A drone of about 160 kg lands on its belly under a parachute at about 6 m/s, sometimes nose first, and may then be dragged over stones. The keel, 15 mm wide, ends below the engine cowl, and this part carries the line of the keel on under the cowl. Take the keel's front end at ground level as datum. The cowl's underside, 1.2 mm aluminium sheet, lies 26 mm up as far as 140 mm ahead, then curves to 29 mm at 209 and 37 mm at 254. It has 5.5 mm holes on the centreline at 19, 69 and 119 mm, reached from inside. Crews must be able to change a worn one on the range. Plan for 2,000 a year plus spares.

The skid is a wearing part, so it is a solid block without thin edges. I cut it from 15 mm plate of 6061-T6, the same width as the keel, so the two form one runner.

It starts 1 mm ahead of the keel. Its sole is level with the keel's for 118 mm, then curves up to a tip 4 mm thick at 254 mm. The curve lets the nose ride over stones, where a square end would dig in. The back follows the cowl's underside closely, so a blow spreads along the sheet instead of landing on three points.

Three M5 threads are tapped into the back, and the screws come from inside the cowl. No head stands in the sole to be ground away. Once the inside of the cowl is open, a worn skid comes off with three screws.

The weak point is the support. A hard nose-first landing goes into 1.2 mm sheet and may dent it before the skid itself suffers.

The model, in FreeCAD:

```python
"""Nose skid. x runs forward and z up: the keel's front end is at x = 3191, the ground at z = 0."""

import math
import FreeCAD as App
import Part
from FreeCAD import Vector

Y = Vector(0, 1, 0)
HULL_Z = 204
HULL_R = 178
SKIN = 1.2
NOSE_ROWS = [(3140, 178, 26, 382, 204, 382), (3200, 178, 26, 382, 204, 382), (3260, 177, 26, 381, 207, 387), (3330, 174, 26, 377, 213, 413),
             (3400, 169, 29, 370, 220, 426), (3475, 158, 46, 356, 228, 417), (3530, 141, 84, 343, 232, 349), (3570, 116, 121, 332, 232, 332),
             (3604, 78, 154, 310, 232, 310), (3612, 66, 163, 302, 232, 302)]
KEEL_X = (215, 3191)
KEEL_WIDE = 15
SKID_END = 3445


def eased(rows, x):
    """The row at x on curves that pass through the rows and never overshoot them."""
    rates = [[(v - u) / (b[0] - a[0]) for u, v in zip(a, b)] for a, b in zip(rows, rows[1:])]
    slopes = [rates[0], *([2 * p * q / (p + q) if p * q > 0 else 0 for p, q in zip(a, b)] for a, b in zip(rates, rates[1:])), rates[-1]]
    k = min(max(sum(r[0] <= x for r in rows) - 1, 0), len(rows) - 2)
    h = rows[k + 1][0] - rows[k][0]
    t = (x - rows[k][0]) / h
    return [(1 + 2 * t) * (1 - t) ** 2 * a + t * (1 - t) ** 2 * h * p + t * t * (3 - 2 * t) * b + t * t * (t - 1) * h * q
            for a, b, p, q in zip(rows[k], rows[k + 1], slopes[k], slopes[k + 1])][1:]


def spaced(first, last, count):
    return [first + (last - first) * k / (count - 1) for k in range(count)]


def drilled(d, depth, seat, tap):
    """A hole that goes down from the seat and ends in the drill's point. tap: thread diameter and depth."""
    thread = Part.makeCylinder(tap[0] / 2, tap[1], seat - Vector(0, 0, tap[1]))
    drill = Part.makeCylinder(d / 2, depth - tap[1], seat - Vector(0, 0, depth))
    point = Part.makeCone(0, d / 2, 0.3 * d, seat - Vector(0, 0, depth + 0.3 * d))
    return thread.multiFuse([drill, point])


SKID_BOLTS = [Vector(x, 0, HULL_Z - HULL_R + SKIN + 0.06) for x in spaced(3210, 3310, 3)]

start = KEEL_X[1] + 1
side = -KEEL_WIDE / 2
points = [Vector(x, side, eased(NOSE_ROWS, x)[1] - 0.08) for x in spaced(start, SKID_END, 18)]
back = Part.BSplineCurve()
back.interpolate(points)

# The sole leaves the ground at x = 3310 on a tangent arc
heel = Vector(start, side, 0)
toe = Vector(3310, side, 0)
tip = points[-1] - Vector(0, 0, 4)
rise = tip - toe
radius = (rise.x ** 2 + rise.z ** 2) / (2 * rise.z)
half = math.atan2(rise.z, rise.x)
middle = toe + Vector(radius * math.sin(half), 0, radius * (1 - math.cos(half)))
sole = Part.Arc(tip, middle, toe)

profile = Part.Wire([
    back.toShape(),
    Part.LineSegment(points[-1], tip).toShape(),
    sole.toShape(),
    Part.LineSegment(toe, heel).toShape(),
    Part.LineSegment(heel, points[0]).toShape(),
])
skid = Part.Face(profile).extrude(Y * KEEL_WIDE)
for seat in SKID_BOLTS:
    skid = skid.cut(drilled(4.2, 19, seat, tap=(5, 16)))

result = skid
Part.show(result)
```
